A hub motor's fixed axle lies in a slot, open below, in a suspension block. The missing piece is the one that holds it there. Measure from the axle's centre.

- Axle: 17 mm diameter with flats 14 apart, facing up and down. The upper flat bears on the block.
- Block: 30 mm thick along the axle, between the motor's shoulder and a retaining ring. Its underside is 6.7 below the centre, in a recess that is open at the front, where the block ends 28 ahead of the centre, and has a wall 29 behind the centre.
- That underside has four M5 threads, 15 deep, at ±8 along the axle and ±14 fore and aft.
- The flats must pass on the motor's peak torque of 30 N m without working loose when it reverses.
- The wheel presses up with 272 N, 54 mm outside the block.
- The wheel is changed from below with a hex key.

Reversing torque hammers any play loose, so the axle has to be clamped. The lower flat is 7 mm below the centre and the block's underside 6.7, so a flat-faced cap touches the axle first and a 0.3 mm gap stays open: all the screw force goes into the flats.

At 4 N m each M5 screw pulls about 4/(0.2 x 0.005) = 4 kN, 16 kN together. The peak torque moves the centre of pressure 30/16 = 1.9 mm, within the flat's half width of 4.8, so the axle can't rock.

That force bends the cap: 8 kN x 11.6 mm = 93 N m at its middle. At 30 x 12 mm the stress is about 129 MPa, roughly half the yield of 6061-T6.

The cap is 56 long, flush with the block's front end and 1 mm clear of the recess's rear wall. It is milled from flat bar, with counterbores 5.2 deep that sink the heads and leave 6.8 mm under them.

The model, in OpenSCAD:

```openscad
// Axle cap. z = 0 presses on the axle's lower flat, 7 mm below the axle's centre; z points down and x runs along the axle.
// Its four screws are tightened crosswise to 4 N m, and the gap to the carrier, which is the suspension block, stays open.

$fn = 96;

CLEAR = 5.5;  // clearance hole, M5
CARRIER_W = 30;
AXLE_CAP_L = 56;
AXLE_CAP_T = 12;
AXLE_CAP_HOLES = [16, 28];
AXLE_CAP_SINK_D = 10;
AXLE_CAP_SINK = 5.2;
BOTH = [1, -1];
eps = 0.01;

// Four points on a rectangle.
module grid(pitch_x, pitch_y) {
    for (sy = BOTH, sx = BOTH)
        translate([sx * pitch_x / 2, sy * pitch_y / 2, 0])
            children();
}

module cap() {
    difference() {
        translate([-CARRIER_W / 2, -AXLE_CAP_L / 2, 0])
            cube([CARRIER_W, AXLE_CAP_L, AXLE_CAP_T]);
        grid(AXLE_CAP_HOLES[0], AXLE_CAP_HOLES[1]) {
            translate([0, 0, -eps])
                cylinder(d = CLEAR, h = AXLE_CAP_T + 2 * eps);
            translate([0, 0, AXLE_CAP_T - AXLE_CAP_SINK])
                cylinder(d = AXLE_CAP_SINK_D, h = AXLE_CAP_SINK + eps);
        }
    }
}

cap();
```
